- Backbone of a concrete screed's striking edge, 1.85 m long. It pushes surplus concrete forward.
- Datum: finished floor level, the machine's mid-plane and the blade's front face.
- Replaceable edge strip on the front: 5 mm thick, from 0 to 60 mm above the datum, with six M8 bolts at 41 mm height and 330 mm pitch, centred.
- Two round posts of 40 mm carry it, 520 mm either side of the middle and 80 mm behind the front. They are pinned at 120 mm height, enter from above and lean up to 11° lengthwise. One also slides up to 25 mm outward.
- A compacting plate begins 230 mm behind the front.
- Drag: 1 kN, which may all land on one end.
- Abrasive slurry, daily washing.
- 200 a year.

A flat plate would bow when one end catches. I fold a channel from 2 mm S235: a 155 mm web, a 150 mm top flange and a 65 mm lower one. Both flanges resist the drag.

The worst section is at a post, where the top is slotted. With 1 kN at the end, 407 mm away, the stress is 407 N m / 10,500 mm³ = 39 MPa, as long as the channel doesn't twist.

It does twist, for the drag lands on the strip, far below the wide top, and the section is open. The lower flange then takes most of the load. Alone it would see 407 N m / 1,410 mm³ = 289 MPa; the web's help brings that down to about 190 MPa at its back edge. S235 yields at 235 MPa, only 1.2 times as much. The strip's own stiffness, not counted here, adds a little.

Buckling comes first, though. The drag compresses that back edge, which is free, and a flange 2 mm thick that stands out 63 mm can buckle at about 0.67 × 190,000 MPa × (2/63)² = 130 MPa. So the blade as drawn is not safe with the full 1 kN on one end. The sheet must be 3 mm thick: the stress then falls to 190 × 2/3 = 127 MPa, and the buckling limit rises to about 290 MPa. That adds 5 kg, and the ribs must be cut to fit.

The lower flange stiffens the edge behind the strip. It sits 15 mm above floor level, so only the strip meets the finished surface.

The posts pass through slots of 114 × 42 mm. They leave 1 mm each side of a post and enough length for the lean and the slide together. Six 9 mm holes take the strip's bolts.

Laser cutting and two bends make it without tooling. The open back lets ribs be welded in and slurry be washed out.

CAD program (FreeCAD, mm):

```python
"""Blade, in the machine's coordinates: x = 0 is the mid-plane, the front face lies at y = 900 and looks to -y, and the finished floor is z = 75."""

import FreeCAD as App
import Part
from FreeCAD import Vector

SIDES = (-1, 1)
THIN = 2
CLEAR = {3: 3.4, 4: 4.5, 5: 5.5, 6: 6.6, 8: 9, 10: 11, 12: 13.5}  # clearance holes
MAST_X = 520
MAST_Y = 980
MAST_D = 40
POST_GAP = 42
ROLL_SLOT = 22
BLADE_X, BLADE_Y, BLADE_DEEP, BLADE_Z, BLADE_TOP, BLADE_TOE = 927, 900, 150, 90, 245, 65
STRIP_BOLT_Z = 116
STRIP_BOLTS = 6
STRIP_BOLT_PITCH = 330


def outline(x, *corners):
    """A flat outline across x from square corners (y, z) or (y, z, radius)."""
    points = [Vector(x, c[0], c[1]) for c in corners]
    spots, arcs = [], []
    for k, (corner, p) in enumerate(zip(corners, points)):
        if len(corner) == 2:
            spots.append((p, p))
            arcs.append(None)
            continue
        radius = corner[2]
        back = (points[k - 1] - p).normalize()
        ahead = (points[(k + 1) % len(points)] - p).normalize()
        start, end = p + back * radius, p + ahead * radius
        middle = p + (back + ahead) * (radius * (1 - 0.5 ** 0.5))
        spots.append((start, end))
        arcs.append(Part.Arc(start, middle, end).toShape())
    edges = []
    for k, arc in enumerate(arcs):
        edges.append(Part.makeLine(spots[k - 1][1], spots[k][0]))
        if arc:
            edges.append(arc)
    return Part.Face(Part.Wire(edges))


def slot(x, y, z, length, width, depth):
    """A slot along x, centred on that point, that goes down by depth."""
    r = width / 2
    h = length / 2 - r
    a, b = Vector(x - h, y - r, z), Vector(x + h, y - r, z)
    c, d = Vector(x + h, y + r, z), Vector(x - h, y + r, z)
    wire = Part.Wire([
        Part.makeLine(a, b),
        Part.Arc(b, Vector(x + h + r, y, z), c).toShape(),
        Part.makeLine(c, d),
        Part.Arc(d, Vector(x - h - r, y, z), a).toShape(),
    ])
    return Part.Face(wire).extrude(Vector(0, 0, -depth))


BLADE_BACK = BLADE_Y + BLADE_DEEP
STRIP_BOLT_X = [(k - (STRIP_BOLTS - 1) / 2) * STRIP_BOLT_PITCH for k in range(STRIP_BOLTS)]

# the sheet is bent with the inside radius THIN
section = outline(
    -BLADE_X,
    (BLADE_BACK, BLADE_TOP),
    (BLADE_Y, BLADE_TOP, 2 * THIN),
    (BLADE_Y, BLADE_Z, 2 * THIN),
    (BLADE_Y + BLADE_TOE, BLADE_Z),
    (BLADE_Y + BLADE_TOE, BLADE_Z + THIN),
    (BLADE_Y + THIN, BLADE_Z + THIN, THIN),
    (BLADE_Y + THIN, BLADE_TOP - THIN, THIN),
    (BLADE_BACK, BLADE_TOP - THIN),
)
blade = section.extrude(Vector(2 * BLADE_X, 0, 0))

# the posts lean and slide in these as the blade rolls
slots = [
    slot(s * MAST_X, MAST_Y, BLADE_TOP + THIN, MAST_D + 2 * ROLL_SLOT + 30, POST_GAP, 3 * THIN)
    for s in SIDES
]
holes = [
    Part.makeCylinder(CLEAR[8] / 2, 3 * THIN, Vector(x, BLADE_Y - THIN, STRIP_BOLT_Z), Vector(0, 1, 0))
    for x in STRIP_BOLT_X
]

result = blade.cut(slots + holes)
Part.show(result)
```
